The chassis of a pocket quadcopter for dry rooms, 200,000 a year, has these neighbours, in mm from its underside's middle (x across, y aft, z up): wing lugs 9.8 wide at y ±35.6, on 3.0x1.2 stubs at x ±8.3, z 7, folding 90° down, with spring tips at y ±37.7; a camera head 9.8 wide on 2.5 trunnions at y -47, z 10.3, tilting 60° down; a 6x6 floor camera at y -26.9; a 23x48 board at z 16.2, holed at ±9, ±20, with a switch at its middle and a camera board above its front; a battery 22.3 wide, 12.9 high, y -20.2 to 29.3, its 1 mm floor, the door, running forward to y -25.6, sliding 2.3 aft on side lugs at y -6.4 and 8.8 and a 5-wide heel ending at y 32.2, its top ridged at y 12, with a 13x4.2 plug at y 26; lid screws at ±10, ±26.7; cap screws at ±10.8, ±47.9, on a seam at z 10.3. A wing forced up by hand with 20 N at its outer rim, x ±90.7, bears on the lid's edge at x ±13.9 and presses its four stubs down with 274 N.

Everything hangs on this one piece, so it is moulded in ABS, which is stiff and takes tapping screws and glue. Walls are 1.1 mm.

The stubs lie in 3.2 mm slots that are open upward, with lead-ins, so a wing can be lowered in with its wires on. At 274 N each stub bears 68.5 N on 3 x 0.7 mm, about 33 MPa. ABS yields at some 40 MPa, so the seats hold, but with little in reserve.

The battery bay is 22.7 mm wide at its mouth, 0.2 mm clear on each side. Its roof is a deck 0.1 mm above the battery, and it ties the two ends together. Four bosses on the deck carry the board, two with screw holes and two with pegs.

The bayonet slots run through the side walls, across the mould's pull, so they need two slides. Each slot's ledge has a lead-in. A 10 mm wide spring tongue in the deck latches the battery. The trunnion seats are half bores at the seam, so the camera head also drops in from above.

CAD program (CadQuery, mm):

```python
"""Tray, the quadcopter's chassis. z = 0 lies 1 mm below its underside, so heights here are 1 mm more than the brief's."""

import math
import cadquery as cq

DRAFT = 0.6
WALL = 1.1
THIN = 1.0
SCREW_D = 1.4
PILOT_D, CLEAR_D, HEAD_BORE = 1.12, 1.6, 2.9
HEAD_SEAT = 1.2  # plastic under a screw's head
BOSS_D = 3.0
LEAD_IN = 0.5
HUB_Y = 35.6
ARM_W = 9.8
ARM_H = 8
FOLD_X = 8.3
FOLD_Z = ARM_H
KNUCKLE = 3
STUB_L = 1.2
SLOT_W = 3.2
PLAY = 0.2
LEAF_W = 5
LEAF_TIP = 4.5
LEAF_Y = 37.7
LEAF_ROOM, LEAF_REST_X = LEAF_W + 0.3, 3.2  # the seat of each tip: its width and its inner end
BODY_W, BODY_L, BELLY, SEAM, TOP = 27.8, 106, 1, 11.3, 26
BODY_ROUND = 4.5
BODY_CHAMFER = 2.4
NOTCH_X, NOTCH_H, NOTCH_ROUND = FOLD_X - KNUCKLE, 5.3, 1.2
NOTCH_IN, NOTCH_OUT = HUB_Y - ARM_W / 2 - PLAY, HUB_Y + ARM_W / 2 + PLAY
BAY_W, BAY_FRONT, BAY_REAR, BAY_TOP = 22.7, -28.3, NOTCH_IN - WALL, 14
DECK = BAY_TOP + WALL
END_SCREW, SHELL_SCREW, TRAY_BOSS_D, SPIGOT = (10.8, 47.9), (10, 26.7), 5.3, 1
SHELL_SEAT = DECK + 1.35  # the top shell's posts stand here, with the screws' heads sunk in the deck
AIR_X, AIR_Y, RELIEF_W, RELIEF_Y = (4.7, 7.2), (-28, -21), 14, (-18, -3)
DOOR_SLIDE = 2.3
BAYONETS, LEDGE, BAYONET_TOP = (-7.6, 7.6), 2.3, 3.7
HEEL_W = 5
HEEL_Y = 30.6
HEEL_TOP = 4.5
LATCH_W, LATCH_Y, LATCH_Z, LATCH_BARB, LATCH_LAND, LATCH_LEAD = 10, 11.6, BAY_TOP + 0.6, 0.65, 0.15, 30
SOCKET_W = 13
SOCKET_L = 4.2
SOCKET_Y = 26
TILT_Y, TILT_ANGLE = -47, 60
HEAD_W = 9.8
HEAD_Z = 10.1
CHIN_Y = -49.3
TRUNNION_D = 2.5
TRUNNION_X = 7
CHEEK_X = 5.7
FLOW_Y, FLOW_W, FLOW_H, FLOW_Z, FLOW_LENS = -26.9, 6, 4.5, 3.3, 3
BOARD_T = 0.8
BOARD_Z = 17.2
BOARD_FIX = (9, 20)
BOARD_TOP = BOARD_Z + BOARD_T
SIDES = (1, -1)


def corners(x, y):
    return [(i * x, j * y) for j in SIDES for i in SIDES]


def boss(places, d, z0, z1, draft=0.0):
    """Round bosses or holes along z, d across at z0 and narrowing toward z1."""
    high = abs(z1 - z0)
    tip = d - 2 * high * math.tan(math.radians(draft))
    foot, way = cq.Vector(0, 0, 0), cq.Vector(0, 0, z1 - z0)
    if draft:
        pin = cq.Solid.makeCone(d / 2, tip / 2, high, foot, way)
    else:
        pin = cq.Solid.makeCylinder(d / 2, high, foot, way)
    return cq.Workplane("XY", origin=(0, 0, z0)).pushPoints(places).eachpoint(lambda place: pin.moved(place))


def block(xs, ys, z0, z1, draft=0.0, corner=0.0):
    """A rib, pad or pocket between two x and two y at z0, narrowing toward z1."""
    plan = cq.Workplane(cq.Plane((sum(xs) / 2, sum(ys) / 2, z0), (1, 0, 0), (0, 0, z1 - z0)))
    size = abs(xs[1] - xs[0]), abs(ys[1] - ys[0])
    if corner:
        plan = plan.placeSketch(cq.Sketch().rect(*size).vertices().fillet(corner))
    else:
        plan = plan.rect(*size)
    return plan.extrude(abs(z1 - z0), taper=draft)


def about(middle, width):
    return middle - width / 2, middle + width / 2


def u_slot(x, y, width, floor, top, length, lead):
    """A drafted slot along y with a round floor, open at the top, to both sides of an upright plane at y."""
    half = width / 2 + (top - floor) * math.tan(math.radians(DRAFT))
    outline = [(x - width / 2, floor), (x + width / 2, floor), (x + half, top), (x - half, top)]
    profile = cq.Sketch().polygon(outline + outline[:1]).vertices("<Y").fillet(width / 2 - 0.05)
    section = cq.Workplane("XZ", origin=(0, y, 0))
    slot = section.placeSketch(profile).extrude(length / 2, both=True)
    mouth = (
        cq.Workplane("XZ", origin=(0, y, 0))
        .polyline([(x, top - half - lead), (x + half + lead, top), (x - half - lead, top)])
        .close()
        .extrude(length / 2, both=True)
    )
    return slot.union(mouth)


def flanks(half, inset):
    """A profile that is widest at the seam and leans in toward belly and top."""
    slope = math.tan(math.radians(DRAFT))
    right = [(half - inset - abs(z - SEAM) * slope, z) for z in (BELLY + inset, SEAM, TOP - inset)]
    return right + [(-x, z) for x, z in reversed(right)]


def hull(inset=0.0):
    """The body's outside as a solid, or with an inset the room in it."""
    outline = flanks(BODY_L / 2, inset)
    side = cq.Sketch().polygon(outline + outline[:1]).vertices("<Y or >Y").fillet(BODY_ROUND - inset)
    front = cq.Workplane("XZ").polyline(flanks(BODY_W / 2, inset)).close().extrude(BODY_L, both=True)
    return (
        cq.Workplane("YZ")
        .placeSketch(side)
        .extrude(BODY_W / 2 - inset + 0.1, both=True)
        .edges("<X or >X")
        .chamfer(BODY_CHAMFER + 0.1 - 0.6 * inset)
        .intersect(front)
    )


def bay_outside():
    """The waist of the tray, round the battery, with the flange on which the top shell sits."""
    half, lean = BAY_W / 2 + WALL, (SEAM - BELLY) * math.tan(math.radians(DRAFT))
    return (
        cq.Workplane("XZ")
        .polyline([(0, BELLY), (half - 0.5, BELLY), (half, BELLY + 0.5), (half + lean, SEAM - WALL), (BODY_W / 2, SEAM - WALL),
                   (BODY_W / 2, SEAM), (half + lean, SEAM), (half + lean / 2, DECK), (0, DECK)])
        .mirrorY()
        .extrude(NOTCH_IN, both=True)
        .intersect(block(about(0, 2 * BODY_W), about(0, 2 * NOTCH_IN), BELLY, DECK, DRAFT))
    )


def bay():
    """The room for the battery, open to the belly."""
    room = block(about(0, BAY_W), (BAY_FRONT, BAY_REAR), BELLY, BAY_TOP, DRAFT)
    return room.cut(block(about(0, FLOW_W + 2 * WALL + 0.4), (2 * BAY_FRONT, FLOW_Y + FLOW_W / 2 + WALL + 0.2), BAY_TOP, FLOW_Z - WALL, DRAFT))


def tray_end():
    """The rear left quarter of the tray beyond the bay: notch, hinge wall and screw boss."""
    end = block((NOTCH_X - WALL - 0.2, BODY_W), (NOTCH_IN - 0.5, NOTCH_OUT + WALL), BELLY, NOTCH_H, DRAFT)
    # One rib carries the detent spring's tip, and two guide it, while the knuckle's corner bends it inward
    for k in (-1, 0, 1):
        end = end.union(block((LEAF_REST_X, NOTCH_X - WALL), about(LEAF_Y + k * (LEAF_ROOM + THIN) / 2, WALL + 0.1), BELLY, NOTCH_H, DRAFT))
    grown = (SEAM - BELLY) * math.tan(math.radians(DRAFT))
    return (
        end
        .union(block((CHEEK_X - PLAY, BODY_W), (NOTCH_OUT - 0.5, NOTCH_OUT + WALL + 0.25), BELLY, SEAM, DRAFT))
        .union(block((END_SCREW[0] - TRAY_BOSS_D / 2, BODY_W), about(END_SCREW[1], TRAY_BOSS_D), BELLY, SEAM, DRAFT, TRAY_BOSS_D / 2 - 0.4))
        .intersect(hull())
        .union(tray_end_wall())
        .cut(block((BAY_W / 2, BODY_W), (0, HUB_Y), 0, SEAM))
        .cut(block((NOTCH_X, BODY_W), (0, NOTCH_IN - 0.2), 0, SEAM))
        .cut(block((NOTCH_X - 0.05, BODY_W), (NOTCH_IN - grown, NOTCH_OUT + grown), SEAM, NOTCH_H, DRAFT))
        .cut(block((NOTCH_X - 0.05, BODY_W), (NOTCH_IN - 0.045, NOTCH_OUT + 0.045), NOTCH_H, BELLY, DRAFT, NOTCH_ROUND))
        .cut(block((0, NOTCH_X + 0.5), about(LEAF_Y, LEAF_ROOM), NOTCH_H, LEAF_TIP - 0.1))  # guides the detent spring's tip
        .cut(boss([END_SCREW], CLEAR_D, BELLY, SEAM))
        .cut(boss([END_SCREW], HEAD_BORE + 0.1, BELLY, SEAM - SPIGOT - HEAD_SEAT, DRAFT))
        .cut(boss([END_SCREW], BOSS_D + 0.1, SEAM, SEAM - SPIGOT))
    )


def tray_end_wall():
    return (
        hull()
        .intersect(block(about(0, 2 * BODY_W), (NOTCH_IN - 0.5, BODY_L), SEAM, 0, DRAFT))
        .cut(hull(WALL))
        .intersect(block((0, BODY_W), (0, BODY_L), 0, SEAM))
    )


def cheeks(z):
    """The two walls that carry the camera's trunnions, from the seam to height z."""
    lean = abs(z - SEAM) * math.tan(math.radians(DRAFT))
    left, right = [
        block((s * (CHEEK_X - lean), s * (CHEEK_X + WALL + 0.1 + lean)), (-BODY_L, -NOTCH_OUT - 0.5), z, SEAM, DRAFT)
        for s in SIDES
    ]
    return left.union(right).intersect(hull(WALL / 2))


def trunnion_bore():
    return cq.Workplane("YZ").center(TILT_Y, SEAM).circle(TRUNNION_D / 2 + PLAY / 2).extrude(TRUNNION_X + 0.3, both=True)


HEAD_LOW = HEAD_Z - HEAD_W / 2
WINDOW_W = HEAD_W + 2 * PLAY
BOARD_SCREWS, BOARD_PEGS = corners(*BOARD_FIX)[::3], corners(*BOARD_FIX)[1:3]
LATCH_RAMP = LATCH_BARB / math.tan(math.radians(LATCH_LEAD))
LATCH_WINDOW = about(0, LATCH_W + 2 * THIN), (WALL / 2 + 0.05, LATCH_Y + 3)


def bayonet_slot(y):
    """The stretch of a bayonet slot above its ledge, as y and z; the ledge has a lead-in."""
    return [(y, LEDGE - LEAD_IN), (y + LEAD_IN, LEDGE), (y + DOOR_SLIDE, LEDGE), (y + DOOR_SLIDE, BAYONET_TOP), (y, BAYONET_TOP)]


def make_tray():
    tilt = math.radians(TILT_ANGLE)
    stop_y = TILT_Y + (SEAM - HEAD_LOW - (SEAM - NOTCH_H) * math.cos(tilt)) / math.sin(tilt)
    tray = (
        tray_end()
        .mirror("YZ", union=True)
        .mirror("XZ", union=True)
        .union(bay_outside())
        .cut(bay())
        .union(cheeks(BELLY))
        .union(boss(corners(*SHELL_SCREW), HEAD_BORE + 2 * THIN, DECK, SHELL_SEAT))
    )
    # Bearing slots for the wings' stubs
    for y, top, reach in ((-NOTCH_OUT, SEAM, 0.1), (-NOTCH_IN, SHELL_SEAT, 0), (NOTCH_IN, SHELL_SEAT, PLAY), (NOTCH_OUT, SEAM, 0.1)):
        for s in SIDES:
            tray = tray.cut(u_slot(s * FOLD_X, y, SLOT_W, FOLD_Z - SLOT_W / 2, top, 2 * (STUB_L + reach), LEAD_IN + max(top - DECK, 0)))
    tray = (
        tray
        .cut(boss(corners(*SHELL_SCREW), CLEAR_D, BELLY, SHELL_SEAT))
        .cut(boss(corners(*SHELL_SCREW), HEAD_BORE + PLAY, BELLY, SHELL_SEAT - HEAD_SEAT, DRAFT))
        # Nose: the camera's bearings, its slot and its lower stop
        .cut(trunnion_bore())
        .cut(block(about(0, WINDOW_W + 0.2), (-BODY_L, CHIN_Y), SEAM, BELLY, DRAFT))
        .union(block(about(0, 4), (stop_y, stop_y + WALL), BELLY + WALL, NOTCH_H))
        # Well for the flow camera, which looks through the gap ahead of the door
        .union(block(about(0, FLOW_W + 2 * WALL + 0.4), (FLOW_Y - FLOW_W / 2 - WALL - 0.3, -BAY_REAR), BELLY + WALL, FLOW_Z + FLOW_H, DRAFT))
        .cut(block(about(0, FLOW_W + 0.3), about(FLOW_Y, FLOW_W + 0.3), DECK, FLOW_Z, DRAFT))
        .cut(block(about(0, FLOW_W), (-NOTCH_IN, FLOW_Y), DECK, FLOW_Z + FLOW_H, DRAFT))
        .cut(boss([(0, FLOW_Y)], FLOW_LENS + 0.3, FLOW_Z, BELLY))
    )
    # Door: bayonet slots, and the notch through which its heel reaches the floor
    for y in BAYONETS:
        tray = tray.cut(block(about(0, BODY_W), (y - DOOR_SLIDE, y), BELLY, BAYONET_TOP))
        tray = tray.cut(cq.Workplane("YZ").polyline(bayonet_slot(y)).close().extrude(BODY_W / 2, both=True))
    tray = (
        tray
        .cut(block(about(0, HEEL_W + 0.5), (BAY_REAR - 0.2, HEEL_Y), BELLY, HEEL_TOP, DRAFT))
        # Deck: the battery plug's window, one that saves mass, and two that let air from the gap ahead of the door rise to the camera board
        .cut(block(about(0, RELIEF_W), RELIEF_Y, DECK, BAY_TOP, corner=2))
        .cut(block(about(0, SOCKET_W + 0.1), about(SOCKET_Y, SOCKET_L + 0.1), DECK, BAY_TOP))
    )
    for s in SIDES:
        tray = tray.cut(block([s * x for x in AIR_X], AIR_Y, DECK, BAY_TOP, corner=0.8))
    # The rib under the switch carries a spring tongue, whose barb clicks behind the battery's ridge and lets go at about 6 N
    tip, barb = LATCH_Y + LATCH_BARB, LATCH_Z - LATCH_BARB
    tongue = (
        cq.Workplane("YZ")
        .polyline([(0, LATCH_Z), (LATCH_Y - LATCH_LAND - LATCH_RAMP, LATCH_Z), (LATCH_Y - LATCH_LAND, barb), (LATCH_Y, barb), (tip, LATCH_Z),
                   (tip, LATCH_Z + WALL), (0, LATCH_Z + WALL)])
        .close()
        .extrude(LATCH_W / 2, both=True)
    )
    return (
        tray
        .cut(block(*LATCH_WINDOW, DECK, BAY_TOP))
        .union(block(about(0, 14), about(0, WALL + 0.1), DECK, BOARD_Z, DRAFT))
        .union(tongue)
        .union(boss(corners(*BOARD_FIX), BOSS_D + 0.3, DECK, BOARD_Z, DRAFT))
        .cut(boss(BOARD_SCREWS, PILOT_D, BOARD_Z, BAY_TOP, DRAFT))
        .union(boss(BOARD_PEGS, SCREW_D, BOARD_Z, BOARD_TOP + 0.4, 2))
    )


result = make_tray()
```
